Our customers sling pipes from the back of the digging bucket. Give them an eye for it.

The bucket's back is curved, and a wear strip 100 mm wide runs down its middle. The strip's outer face has a radius of 222 mm. The eye is welded to that face, centred on the strip, 120° round from the rearward horizontal by way of the top.

Loads are up to 500 kg. Allow double for jerks, so 10 kN. The hook is up to 38 mm thick where it passes through. The eye also gets knocked and dragged through soil. We build 400 buckets a year.

A plain plate eye, set on edge along the strip, is enough. I cut it from 20 mm S355, which welds to the strip without special care.

The hole is 44 mm, so a 38 mm hook passes with 6 mm to spare. Its centre stands 42 mm above the strip, which leaves 20 mm of metal under it. The top is a 40 mm radius round the same centre, so 18 mm of metal surrounds the hole. At 10 kN the two sides of the hole carry 10,000 / (2 × 18 × 20) = 14 MPa. The rest is there for knocks and for wear from the hook.

The foot is cut to the strip's 222 mm radius, so it sits without a gap and the fillets run evenly along both sides. It widens to about 90 mm there, which steadies the eye against a pull along the strip.

The part in CadQuery (millimetres):

```python
"""Lifting eye, in the bucket's side view: x runs to the rear and y up from the axis of the pin
that joins the bucket to the arm, and z = 0 is the middle of the strip's width.
BACK is the centre and radius of the bucket's back under the strip; WALL is the strip's thickness."""

from math import acos, atan2, cos, degrees, hypot, radians, sin
import cadquery as cq

LUG = 20
WALL = 6
BACK = (-302, -265, 216)


def polar(r, angle, centre=(0, 0)):
    return centre[0] + r * cos(radians(angle)), centre[1] + r * sin(radians(angle))


def bearing(a, b):
    return degrees(atan2(b[1] - a[1], b[0] - a[0]))


def tangent(centre, r, corner, side):
    """The point where a line from the corner touches the circle; side is 1 or -1."""
    reach = hypot(corner[0] - centre[0], corner[1] - centre[1])
    return polar(r, bearing(centre, corner) + side * degrees(acos(r / reach)), centre)


centre = polar(BACK[2] + 48, 120, BACK)
left, right = (polar(BACK[2], a, BACK) for a in (132, 108))

outline = (
    cq.Workplane("XY")
    .moveTo(*right)
    .lineTo(*tangent(centre, 40, right, 1))
    .threePointArc(polar(40, 120, centre), tangent(centre, 40, left, -1))
    .lineTo(*left)
    .close()
)

bore = cq.Workplane("XY").center(*centre).circle(44 / 2).extrude(LUG, both=True)
back = cq.Workplane("XY").center(*BACK[:2]).circle(BACK[2] + WALL).extrude(LUG, both=True)

result = outline.extrude(LUG / 2, both=True).cut(bore).cut(back)
```
